A lead-acid battery of 4.5 kg hangs low in the middle of an outdoor cart. Your part carries it from below.

Use the middle of the battery's underside as datum. The battery is 89 mm long and 134 mm wide. It stands on two rubber strips, 9 x 130 x 3 mm, which lie across the cart 38.5 mm ahead of and behind the middle. Rubber pads 4 mm thick keep it off the sides. Four flat steel hangers hold the part: their inner faces are 147 mm apart, they stand 36.5 mm ahead of and 25.5 mm behind the middle, and each has a 5.5 mm hole 8 mm above the datum.

Bumps triple the weight, to about 130 N. Rain and spilt acid must run out, and somebody has to be able to push the battery up from underneath. Keep within 15 mm below the battery, for ground clearance. One a year.

A shallow tray does it: laser-cut from 2 mm S355, folded up on four sides and zinc plated. The corners stay open, so there is nothing to weld.

It measures 98.8 x 147 mm outside with walls 22 mm high. Across the cart it just fills the space between the hangers and leaves 4.5 mm beside the battery for each 4 mm pad. Lengthwise there is 2.9 mm at each end. The floor's underside is only 5 mm below the battery.

The side walls have 5.5 mm holes at the four hangers, 13 mm above the underside. The rear hangers stand nearer the middle, so at 130 N their two M5 screws carry the most, about 38 N each. More holes of the same size sit between them and along both end walls.

A 45 mm hole in the floor drains water and acid and gives fingers room to push the battery up. It lies between the rubber strips, which put the weight beside the folded end walls, where the floor is stiff.

CAD program (build123d, mm):

```python
"""Battery pan. Its origin is the middle of the floor's underside, 5 mm below the battery's; -x points ahead."""

from build123d import *

M5_HOLE = 5.5
SHEET_T = 2
SHEET_R = 3
PERFORATION = 18
BATTERY_X0 = 213
BATTERY_L = 89
BATTERY_Z = 92
BATTERY_X = BATTERY_X0 + BATTERY_L / 2
PAD_T, PAD_GAP = 3, 2.9  # thickness of the rubber strips under the battery, and the gap at each of its ends
PAN_HOLE = 45
CAGE_W = 147
PAN_H = 22
CAGE_L = BATTERY_L + 2 * PAD_GAP + 2 * SHEET_T
PAN_Z = BATTERY_Z - PAD_T - SHEET_T
HANGER_X = (221, 283)
PAN_SCREW_Z = 100
UP = (Align.CENTER, Align.CENTER, Align.MIN)
Z = Vector(0, 0, 1)


def folded(plane, outside, thickness, radius):
    """Section of a strip whose outer face follows the corners given, turning left at each."""
    corners = [Vector(p) for p in outside]
    normals = [Z.cross(b - a).normalized() for a, b in zip(corners, corners[1:])]
    reach = radius + thickness
    centres = [c + (m + n) * reach / (1 + m.dot(n)) for c, m, n in zip(corners, normals[:1] + normals, normals + normals[-1:])]
    with BuildSketch(plane, mode=Mode.PRIVATE) as section:
        with BuildLine():
            for r in (radius, reach):
                for a, b, n in zip(centres, centres[1:], normals):
                    Line(a - n * r, b - n * r)
                for centre, m, n in zip(centres[1:], normals, normals[1:]):
                    RadiusArc(centre - m * r, centre - n * r, -r)
            for end in (0, -1):
                Line(corners[end], corners[end] + normals[end] * thickness)
        make_face()
    return section.sketch


def holes(plane, centres, diameter):
    with BuildSketch(plane, mode=Mode.PRIVATE) as circles:
        with Locations(*centres):
            Circle(diameter / 2)
    return circles.sketch


x, y, setback = CAGE_L / 2, CAGE_W / 2, SHEET_T + SHEET_R + 1
level = PAN_SCREW_Z - PAN_Z
front, rear = (h - BATTERY_X for h in HANGER_X)
with BuildPart() as part:
    extrude(folded(Plane.YZ, [(-y, PAN_H), (-y, 0), (y, 0), (y, PAN_H)], SHEET_T, SHEET_R), amount=x - setback, both=True)
    extrude(folded(Plane.XZ, [(-x, PAN_H), (-x, 0), (x, 0), (x, PAN_H)], SHEET_T, SHEET_R), amount=y - setback, both=True)
    extrude(holes(Plane.XZ, [(h, level) for h in (front, front + 21, rear - 21, rear)], M5_HOLE), amount=y, both=True, mode=Mode.SUBTRACT)
    extrude(holes(Plane.YZ, [(k * PERFORATION, level) for k in range(-3, 4)], M5_HOLE), amount=x, both=True, mode=Mode.SUBTRACT)
    Cylinder(PAN_HOLE / 2, SHEET_T, align=UP, mode=Mode.SUBTRACT)  # drains the pan, and lets fingers push the battery up

result = part.part
```
